A chain drive is tensioned by moving a 25 mm pivot pin along slots in two side cheeks, and this part sits on each end of that pin. The pin stands 10 mm out of the cheek and has an M10 thread in its end. The slot is 25.3 mm wide and 39.3 mm long, so the pin can travel 14 mm. An M10 jack screw, parallel to the slot with its axis 10 mm off the cheek's face, must push the pin forward through this part; the screw's threaded block leaves 36 mm of room behind the pin's axis. The chain pulls with 19 kN in work and 47 kN at the drive's cut-off, half on each end. Rain and dust can reach the slot. 300 pieces a year are needed.

One turned disc does three jobs: it holds the pin's end, takes the jack screw's push and covers the slot. At either end of its travel the pin's axis is 26.65 mm from the slot's far end, so a 56 mm disc, 28 mm in radius, always covers it.

A seat of 25 mm diameter and 10 mm depth takes the projecting pin. At the cut-off, 23.5 kN over 25 x 10 mm is 94 MPa on average, which S355 carries. The push comes 5 mm farther out than the seat's middle, so it also tips the disc with 118 N m. Behind the seat a 5 mm floor with a 10.5 mm hole lets an M10 screw hold the disc to the pin. This screw takes the tipping too: with the disc levering on the pin's end, 11 mm from the axis, it is drawn with 11 kN, a third of the proof load of an 8.8 screw.

The total thickness of 15 mm puts the rim in front of nearly the whole tip of the jack screw, which spans 5 to 15 mm from the cheek. The round rim needs no aligning when fitted. The screw's flat tip meets it on a line, at about 1,900 MPa at the cut-off, so the rim yields there until the tip has pressed a flat some 3 mm wide and 0.04 mm deep; the chain slackens by no more than that depth. It is turned from bright bar and zinc plated, with the seat masked to keep its fit.

The model, in CadQuery:

```python
"""Tilt cap. It takes the tilt pin's end, and passes the chain's pull to the jack screw."""

import cadquery as cq

PIN = 25
TILT_CAP = (56, 15)
TILT_CAP_DEEP = 10

cap = (
    cq.Workplane("XY")
    .circle(TILT_CAP[0] / 2)
    .extrude(TILT_CAP[1])
    .edges("%CIRCLE")
    .chamfer(1)
    .faces("<Z")
    .workplane()
    .cboreHole(10.5, PIN, TILT_CAP_DEEP)
)

result = cap
```
